- Locks a belt pulley to the plain 8 mm shaft (h7 to k7) of a ball screw axis, and lets a needle bearing support the shaft's free end. Distances run from the sleeve's front face.
- The shaft enters by 19.5 mm.
- Pulley: taper 27 mm at the mouth, 10 degrees a side, then a female thread M22 x 1 from 14.2 to 36 mm. The pulley is turned as a nut with 35 Nm.
- Needle bearing for a 14 mm journal: seal lip at 38.5 mm, needles from 41 to 49.5 mm. It asks for a ground journal of 58 HRC or more. A blind wall follows at 52 mm.
- An 8 mm socket bit from the rear must hold the sleeve.
- Loads: 7 Nm reversing, 376 N belt pull, 170 N of it at the bearing; up to 4,500 rpm.
- Must release again for service. 1,000 a year.

One end has to flex and the other has to be a bearing race. Hardenable stainless 440C can do both: the piece is turned, then only the journal is induction hardened and ground, so thread and segments stay tough.

Three saw cuts, 1 mm wide and 25 mm deep, part the front into six segments. A 20.5 mm neck behind the cone lets them bend. With cone and thread greased, 35 Nm draws about 5.1 kN, and the 10 degree cone turns that into 29 kN of squeeze. Less a sixth for bending, this holds 24 kN x 0.15 x 4 mm = 14 Nm on a dry shaft, about twice the load. Unscrewing the pulley pushes the cone out again.

The bore is 26 mm deep, more than the shaft needs. The 14 mm journal begins behind a small relief for the grinding wheel and ends at 51 mm, 1 mm short of the wall. The hexagon socket, 12 mm deep, sits inside the journal and leaves 2.3 mm of wall at its corners.

CAD program (build123d, mm):

```python
"""Axis sleeve."""

import math
from build123d import *

EDGE, SMALL_EDGE = 0.5, 0.3
BELT_W = 25
BELT_PLAY = 1
NOSE_Z = 8.5  # from the front of the drive's housing to the front faces of sleeve and pulley
RIM_T = 1
FLANGE_T = 1.5
PULLEY_L = 36
TEETH_FROM = RIM_T + FLANGE_T
TEETH_TO = TEETH_FROM + BELT_W + BELT_PLAY
ISLAND_Z = NOSE_Z + TEETH_TO + FLANGE_T  # from the front of the housing to its seat for the bearing's bracket, level with the back of the pulley's rear flange
AXIS_BORE = 8
CONE_D, SLITS, SLIT_W = 27, 6, 1
CONE_ANGLE, CONE_L, NECK_D, NECK_R, SLIT_DEPTH, BORE_DEPTH = 10, 14, 20.5, 0.5, 25, 26
THREAD_D = 22
THREAD_FROM = 26
THREAD_LEAD = 0.7
SOCKET_AF, SOCKET_PILOT, CHIP_ROOM = 8.1, 8.2, 2  # for an 8 mm bit
AXIS_SOCKET_DEPTH = 12
TAPER = math.tan(math.radians(CONE_ANGLE))
DRILL_POINT = 1 / math.tan(math.radians(59))
JOURNAL_D = 14
BUSH_L = 14
BRACKET_STEP = 7
RELIEF_W, RELIEF_DEPTH = 1.5, 0.3  # for the grinding wheel
AXIS_SLEEVE_L = ISLAND_Z + BRACKET_STEP + BUSH_L - NOSE_Z


def sleeve(bore, socket, tail):
    """A slit collet: cone, neck and thread; tail is its outline beyond the thread."""
    length, thread = tail[-1][1], THREAD_D / 2
    pilot_z = length - socket - CHIP_ROOM
    with BuildPart() as collet:
        with BuildSketch(Plane.XZ) as section:
            Polygon((bore / 2, SMALL_EDGE), (bore / 2 + SMALL_EDGE, 0), (CONE_D / 2 - SMALL_EDGE, 0), (CONE_D / 2 - SMALL_EDGE * TAPER, SMALL_EDGE),
                    (CONE_D / 2 - CONE_L * TAPER, CONE_L), (NECK_D / 2, CONE_L), (NECK_D / 2, THREAD_FROM),
                    (thread, THREAD_FROM + thread - NECK_D / 2), (thread, PULLEY_L - THREAD_LEAD), (thread - THREAD_LEAD, PULLEY_L),
                    *tail, (0, length), (0, BORE_DEPTH + bore / 2 * DRILL_POINT), (bore / 2, BORE_DEPTH), align=None)
            fillet(section.vertices().sort_by_distance((NECK_D / 2, CONE_L))[0], NECK_R)
        revolve(axis=Axis.Z)
        with BuildSketch():
            with PolarLocations(0, SLITS // 2, angular_range=180):
                Rectangle(CONE_D + 2, SLIT_W)
        extrude(amount=SLIT_DEPTH, mode=Mode.SUBTRACT)
        # socket by which it is held while the pulley is tightened
        with BuildSketch(Plane.XZ):
            Polygon((0, length), (0, pilot_z - SOCKET_PILOT / 2 * DRILL_POINT), (SOCKET_PILOT / 2, pilot_z), (SOCKET_PILOT / 2, length), align=None)
        revolve(axis=Axis.Z, mode=Mode.SUBTRACT)
        with BuildSketch(Plane.XY.offset(length)):
            RegularPolygon(SOCKET_AF / 2, 6, major_radius=False)
        extrude(amount=-socket, mode=Mode.SUBTRACT)
    return collet.part


journal = JOURNAL_D / 2
relief = [(journal - RELIEF_DEPTH, PULLEY_L), (journal - RELIEF_DEPTH, PULLEY_L + RELIEF_W), (journal, PULLEY_L + RELIEF_W)]

result = sleeve(AXIS_BORE, AXIS_SOCKET_DEPTH, [*relief, (journal, AXIS_SLEEVE_L - EDGE), (journal - EDGE, AXIS_SLEEVE_L)])
```
